This block ties a robot's wheels to its hull. It sits crosswise under a welded aluminium box, 220 mm wide. Two upright steel plates are clamped to its front and back and carry a wheel unit at each end. The datum is on the box's underside, midway across it and 90 mm in from the box's end. Straight above it, 54 mm up, runs the axis of two ports in the box's sides, into which the wheel units plug; the block's faces and dowel holes must be true to that axis.

- The plates' inner faces must stand 90 mm apart, to match the wheel units.
- Each plate is 12 mm thick. It has holes for M8 × 30 screws at ±30 and ±78 mm, and for 8 × 16 mm dowels at ±98 mm, all 15 mm below the datum.
- One dowel hole in each plate is a slot, so the other dowel takes the side load.
- An obstacle sensor hangs underneath on two M5 screws, 60 mm apart crosswise.
- Worst load: a 9 kN blow at one wheel's axle, 278 mm out and 145 mm below the screws.
- 80 a year.

Position matters as much as strength, since both wheel units take their alignment from this block. It is sawn from 6061-T6 flat bar, which welds to the box, and measures 90 × 220 × 30 mm. The height puts the screw line in mid-depth. Both clamping faces are milled and the dowel holes reamed after welding, so weld distortion is cut away.

Each face has four M8 threads, 20 mm deep. The screws reach 18 mm into them, over two diameters, as aluminium threads need.

A fore-and-aft blow is the worst. It twists the plates with 9 × 145/102 = 12.8 kN each, upright and opposite. The dowel nearer the blow would take 12.8 × 376/196 = 25 kN alone. With dowels of 8 × 16 mm, half in the block, that is 380 MPa on 8 × 8 mm of hole wall, which is too much. The screws' friction doesn't save them: four screws at 30 kN each, with a friction of 0.15 and distances from the middle that add up to 216 mm, spare the dowel only 0.15 × 30 × 216/196 = 5 kN. The other 20 kN would still press the hole wall with 310 MPa, and the weld close by leaves this alloy a yield of about 115 MPa. So the block takes hardened dowels of 12 × 32 mm, 20 mm deep in the block and right through the plates. Even the full 25 kN then gives only 25,000/(12 × 20) = 104 MPa, with no help from friction. The plates' designer is asked to open the dowel holes at ±98 mm from 8 to 12 mm, and the slots to 12 × 13 mm; plates with the 8 mm holes don't go over these dowels. Two M5 threads in the underside take the sensor.

The model, in FreeCAD:

```python
"""Bearer. The origin lies 285 mm below the brief's datum, with x fore and aft, y crosswise and z up.
Its two faces and its dowel holes are cut after welding, from the axis of the ports in the box's sides."""

import math
import FreeCAD as App
import Part
from FreeCAD import Vector

PITCH = {3: 0.5, 4: 0.7, 5: 0.8, 6: 1, 8: 1.25, 10: 1.5}  # ISO 261 coarse
PLATE = 12
DOWEL_TIGHT = 11.97  # reamed for a hardened 12 mm dowel
PLATE_DOWEL_L = 32  # right through a plate, the rest in the block
BOX_Y = 110
BOX_LOW = 285
BEARER_W, BEARER_H = 90, 30
BEARER_HOLES = [(y, BOX_LOW - BEARER_H / 2) for y in (-78, -30, 30, 78)]
BEARER_DOWELS = [(s * 98, BOX_LOW - BEARER_H / 2) for s in (1, -1)]
RANGER_PITCH = 60
NZ = Vector(0, 0, -1)


def circle_of(d, n, z=0, start=0):
    turns = [math.radians(start + k * 360 / n) for k in range(n)]
    return [Vector(d / 2 * math.cos(a), d / 2 * math.sin(a), z) for a in turns]


def at_x(x, points):
    return [Vector(x, p[0], p[1]) for p in points]


def sunk(points, way, depth):
    return [p - way * depth for p in points]


def holes(points, way, d, depth):
    """Holes from the points on a face that looks along way."""
    return [Part.makeCylinder(d / 2, depth, p, way * -1) for p in points]


def tapped(points, way, m, depth, run_on=2):
    """Blind threads, with the tapping drill's run-on and point."""
    core, deep = m - PITCH[m], depth + run_on * PITCH[m]
    tip = core / 2 * math.tan(math.radians(20))
    tools = holes(points, way, m, depth) + holes(points, way, core, deep)
    tools += [Part.makeCone(core / 2, 0, tip, p, way * -1) for p in sunk(points, way, deep)]
    return tools


def ranger_screws(z):
    return circle_of(RANGER_PITCH, 2, z, 90)


bearer = Part.makeBox(BEARER_W, 2 * BOX_Y, BEARER_H, Vector(-BEARER_W / 2, -BOX_Y, BOX_LOW - BEARER_H))
for s in (1, -1):
    way = Vector(s, 0, 0)
    bearer = bearer.cut(tapped(at_x(s * BEARER_W / 2, BEARER_HOLES), way, 8, 20))
    bearer = bearer.cut(holes(at_x(s * BEARER_W / 2, BEARER_DOWELS), way, DOWEL_TIGHT, PLATE_DOWEL_L - PLATE + 1))
bearer = bearer.cut(tapped(ranger_screws(BOX_LOW - BEARER_H), NZ, 5, 11))

result = bearer.removeSplitter()
Part.show(result)
```
